This is the fixed body of a robot joint's strain wave gear, and it carries the internal teeth. Heights count from its mounting face, plus toward the motor.

- Motor adapter on that face: 56 H7 bore, eight M5 screws on an 82 mm circle, 65 x 2 O-ring.
- Arm behind the flange: 72 H7 bore, eight more M5 with 8.5 mm heads between the others.
- Output bearing at -21.5: 70 mm across, with a 56 mm centring recess 2.5 deep and a 56 x 1.5 O-ring. Four M3 on a 64 mm circle and twelve M2.5 on 63.5, every 22.5°, the first M3 at -21° from an arm screw.
- Flexible cup inside: 200 double-arc teeth, module 0.254, from -7 to +3. A cam presses it out 0.23 mm in two zones, and it must fall back two teeth a turn. Behind its teeth it is 49.7 mm across.

Loads: 172 N m on the teeth, 91 N m of tilt, 3 kN axially. Greased inside. 5,000 a year.

Two teeth a turn against 200 means 202 teeth here. I cut them straight into the body, so no joint between teeth and body has to carry the 172 N m. Ductile iron suits both the teeth and a sand casting, which is then turned from both sides, drilled and tapped.

The teeth are broached last. They are 10.5 mm long, a little more than the cup's. Their roots lie at 51.9 mm, so a 53 mm throat lets the broach through and still clears the cup. Between teeth and throat, a 58.5 mm pocket gives the cut its run-out and holds grease.

The flange is 93 mm across and 10 thick, which leaves 1.25 mm outside the M5 heads. Pilots of 56 mm, 3 high, and 72 mm, 4 long, centre adapter and arm. The face groove is 1.5 deep for the 2 mm cord. At the rear, a 55.99 mm spigot 2 mm high centres the bearing, with the O-ring's groove at its foot. The sixteen threads are 7 mm deep and keep 1.25 mm of wall to the pocket.

The model, in CadQuery:

```python
"""Housing. Flanged housing with the circular spline in its pilot. Origin: the input face of the flange."""

import math
import cadquery as cq

EDGE = 0.5  # chamfer of outer edges
LEAD = 0.3  # lead-in of spigots and seats
BLEND_R = 0.5  # at the foot of both pilots of the flange
FIT = 0.01  # play of a pilot in its seat, on the diameter
DRILL_POINT = 140
MODULE = 0.254  # 100 diametral pitch
CUP_TEETH = 200
RING_TEETH = CUP_TEETH + 2
ADDENDUM = 0.6 * MODULE  # to the turned tips; stub teeth, which pass each other between the mesh zones
DEDENDUM = 0.28
TIP_ARC_R = 0.2
TIP_ARC_RISE = 0.175  # of its crest over the pitch circle: the broaches pass over the turned tips
ROOT_ARC_R = 0.18
RING_PITCH_R = MODULE * RING_TEETH / 2
RING_TIP_R = RING_PITCH_R - ADDENDUM
FLANGE_D = 93
FLANGE_T = 10
FLANGE_PCD = 82
FLANGE_HOLES = 8  # as many M5 threads lie between them
PILOT_D = 56  # h7, centres the motor adapter
PILOT_H = 3
FACE_GROOVE_ID = 64.5  # takes the adapter's O-ring 65 x 2
FACE_GROOVE_OD = 69.5
FACE_GROOVE_DEPTH = 1.5
REAR_PILOT_D = 72  # h7
REAR_PILOT_L = 4
BODY_D = 70
JOINT_Z = -21.5  # face that the output bearing is screwed to
SPIGOT_D = 56
SPIGOT_H = 2
THROAT_D = 53
TEETH_Z = -7.5  # inner end of the ring's teeth
POCKET_D = 58.5  # grease pocket and run-out of the teeth
POCKET_Z = -19
POCKET_R = 2
BODY_GROOVE_W = 2
BODY_GROOVE_DEPTH = 1.15
M2_5 = (2.5, 0.45, 2.9, 4.5, 2.5, 2)
M3 = (3, 0.5, 3.4, 5.5, 3, 2.5)
M5 = (5, 0.8, 5.5, 8.5, 5, 4)
RING_SCREW_PCD = 64
RING_SCREWS = 4  # M3, for the output bearing; three M2.5 threads lie between each two
RING_SCREW_ANGLE = -21
RING_TAP_DEPTH = 7
RING_DRILL_DEPTH = 8.5
SCREW_STEP = 22.5
SUNK_ANGLES = [360 * k / RING_SCREWS + n * SCREW_STEP for k in range(RING_SCREWS) for n in (1, 2, 3)]
SUNK_PCD = 63.5


def polar(radius, degrees):
    return radius * math.cos(math.radians(degrees)), radius * math.sin(math.radians(degrees))


def section(*corners):
    """Half section (r, z) of a turned piece. A third number rounds that corner."""
    points = [corner[:2] for corner in corners]
    sketch = cq.Sketch().polygon(points + points[:1])
    for r, z, radius in (corner for corner in corners if len(corner) == 3):
        sketch = sketch.vertices(cq.selectors.NearestToPointSelector((r, z, 0))).fillet(radius).reset()
    return sketch


def tapped(screw, tap_depth, drill_depth):
    """A blind thread and the core hole beyond it, upwards from its mouth at the origin."""
    thread, core = screw[0] / 2, (screw[0] - screw[1]) / 2
    point = core / math.tan(math.radians(DRILL_POINT / 2))
    return (
        cq.Workplane("XZ")
        .polyline([(0, 0), (thread, 0), (thread, tap_depth), (core, tap_depth), (core, drill_depth), (0, drill_depth + point)])
        .close()
        .revolve(360, (0, 0, 0), (0, 1, 0))
        .val()
    )


def tooth_outline(teeth, crest_r, crest_arc, trough_r, trough_arc):
    """The wavy outline of a wheel's teeth, or of a ring's gaps, the first crest on +x: two arcs a tooth, joined by their common tangents."""
    pitch = 360 / teeth
    crest = cq.Vector(crest_r - crest_arc, 0)
    trough = cq.Vector(*polar(trough_r + trough_arc, pitch / 2))
    span = trough - crest
    normal = cq.Vector(*polar(1, math.degrees(math.atan2(span.y, span.x) - math.acos((crest_arc + trough_arc) / span.Length))))
    high, low = crest + normal * crest_arc, trough - normal * trough_arc
    next_high, next_low = (
        cq.Vector(*polar(point.Length, pitch - math.degrees(math.atan2(point.y, point.x)))) for point in (high, low)
    )
    tooth = [
        cq.Edge.makeThreePointArc(cq.Vector(high.x, -high.y), cq.Vector(crest_r, 0), high),
        cq.Edge.makeLine(high, low),
        cq.Edge.makeThreePointArc(low, cq.Vector(*polar(trough_r, pitch / 2)), next_low),
        cq.Edge.makeLine(next_low, next_high),
    ]
    return cq.Wire.assembleEdges(
        [edge.rotate(cq.Vector(0, 0, 0), cq.Vector(0, 0, 1), k * pitch) for k in range(teeth) for edge in tooth]
    )


def ring_gaps():
    return tooth_outline(RING_TEETH, RING_PITCH_R + DEDENDUM, ROOT_ARC_R, RING_PITCH_R - TIP_ARC_RISE, TIP_ARC_R)


def housing_section():
    rim, pilot, rear, body, spigot, throat, pocket = (d / 2 for d in (FLANGE_D, PILOT_D, REAR_PILOT_D, BODY_D, SPIGOT_D - FIT, THROAT_D, POCKET_D))
    end, step, floor = JOINT_Z - SPIGOT_H, -FLANGE_T - REAR_PILOT_L, JOINT_Z + BODY_GROOVE_DEPTH
    return [(RING_TIP_R, PILOT_H - EDGE), (RING_TIP_R + EDGE, PILOT_H), (pilot - LEAD, PILOT_H), (pilot, PILOT_H - LEAD), (pilot, 0, BLEND_R),
            (FACE_GROOVE_ID / 2, 0), (FACE_GROOVE_ID / 2, -FACE_GROOVE_DEPTH), (FACE_GROOVE_OD / 2, -FACE_GROOVE_DEPTH), (FACE_GROOVE_OD / 2, 0),
            (rim - EDGE, 0), (rim, -EDGE), (rim, EDGE - FLANGE_T), (rim - EDGE, -FLANGE_T), (rear, -FLANGE_T, BLEND_R), (rear, step), (body, step - rear + body),
            (body, JOINT_Z), (spigot + BODY_GROOVE_W, JOINT_Z), (spigot + BODY_GROOVE_W, floor), (spigot, floor), (spigot, end + LEAD), (spigot - LEAD, end),
            (throat, end), (throat, POCKET_Z), (pocket, POCKET_Z + pocket - throat), (pocket, TEETH_Z, POCKET_R), (RING_TIP_R + EDGE, TEETH_Z), (RING_TIP_R, TEETH_Z + EDGE)]


ring_thread = tapped(M3, RING_TAP_DEPTH, RING_DRILL_DEPTH)
ring_threads = (
    cq.Workplane("XY", origin=(0, 0, JOINT_Z))
    .polarArray(RING_SCREW_PCD / 2, RING_SCREW_ANGLE, 360, RING_SCREWS)
    .eachpoint(lambda loc: ring_thread.moved(loc), True)
)
sunk_thread = tapped(M2_5, RING_TAP_DEPTH, RING_DRILL_DEPTH)
sunk_threads = (
    cq.Workplane("XY", origin=(0, 0, JOINT_Z))
    .pushPoints([polar(SUNK_PCD / 2, RING_SCREW_ANGLE + angle) for angle in SUNK_ANGLES])
    .eachpoint(lambda loc: sunk_thread.moved(loc), True)
)
gaps = (
    cq.Workplane("XY")
    .add(ring_gaps())
    .toPending()
    .extrude(PILOT_H - TEETH_Z + 2 * EDGE)
    .translate((0, 0, TEETH_Z - EDGE))
)

housing = (
    cq.Workplane("XZ")
    .placeSketch(section(*housing_section()))
    .revolve(360, (0, 0, 0), (0, 1, 0))
    .copyWorkplane(cq.Workplane("XY"))
    .polarArray(FLANGE_PCD / 2, 0, 360, FLANGE_HOLES)
    .hole(M5[2])
    .copyWorkplane(cq.Workplane("XY"))
    .polarArray(FLANGE_PCD / 2, 180 / FLANGE_HOLES, 360, FLANGE_HOLES)
    .hole(M5[0])
    .cut(ring_threads)
    .cut(sunk_threads)
    .cut(gaps)
)

result = housing
```
